- Non-return flap over the inlet of a pool robot's debris basket. The pump's flow, 15 m³/h, lifts it; when the pump stops it must fall shut and keep the dirt in.
- Datum: the line of its three fixing screws, 3.5 mm, at 0 and ±60 mm.
- Inlet: a flat-topped rectangular mouth, opening 167 × 37 mm, centred on the middle screw, from 6 to 44 mm in front of the screw line. Its wall is 3 mm thick.
- Three narrow bars cross the opening, level with its top, at 0 and ±42 mm.
- A metal strip, 168 × 11 mm, clamps the fixed edge over the screws.
- Up to 2 kg of wet leaves and sand may lie in the basket.
- Chlorinated or salt water, thousands of openings; 30,000 a year.

A hinge with pins would collect sand, so the flap is one flat piece of rubber that bends in front of the clamp strip. EPDM stands chlorine and stays supple.

It measures 180 × 56 mm. That laps the opening by about 6 mm at the sides and the free edge, enough to close on the whole width of the mouth's wall.

At 2 mm thick it weighs about 24 g in air and only a few grams in water, so a small flow lifts it. The bars carry it when dirt lies on top, since the free spans between them are only about 40 mm.

The outline is flat with 4 mm corners and three 3.9 mm holes. A steel-rule die cuts it from sheet in one stroke, which avoids a rubber mould.

The part in FreeCAD (millimetres):

```python
"""Intake flap. Lies on the chimney and its bars, and keeps the dirt in when the pump stops."""

import FreeCAD as App
import Part
from FreeCAD import Vector

CLEAR = 3.9
INTAKE_W = 160
INTAKE_L = 30
FLAP_SCREW_X = (-60, 0, 60)
INTAKE_FLAP_T = 2


def rect(u0, u1, v0, v1, r, t):
    """A plate of thickness t from (u0, v0) to (u1, v1), its upright edges rounded by r."""
    plate = Part.makeBox(u1 - u0, v1 - v0, t, Vector(u0, v0, 0))
    upright = [e for e in plate.Edges if e.BoundBox.ZLength > t / 2]
    return plate.makeFillet(r, upright)


flap = rect(-INTAKE_W / 2 - 10, INTAKE_W / 2 + 10, -INTAKE_L - 20, 6, 4, INTAKE_FLAP_T)
for x in FLAP_SCREW_X:
    flap = flap.cut(Part.makeCylinder(CLEAR / 2, INTAKE_FLAP_T + 2, Vector(x, 0, -1)))

result = flap
Part.show(result)
```
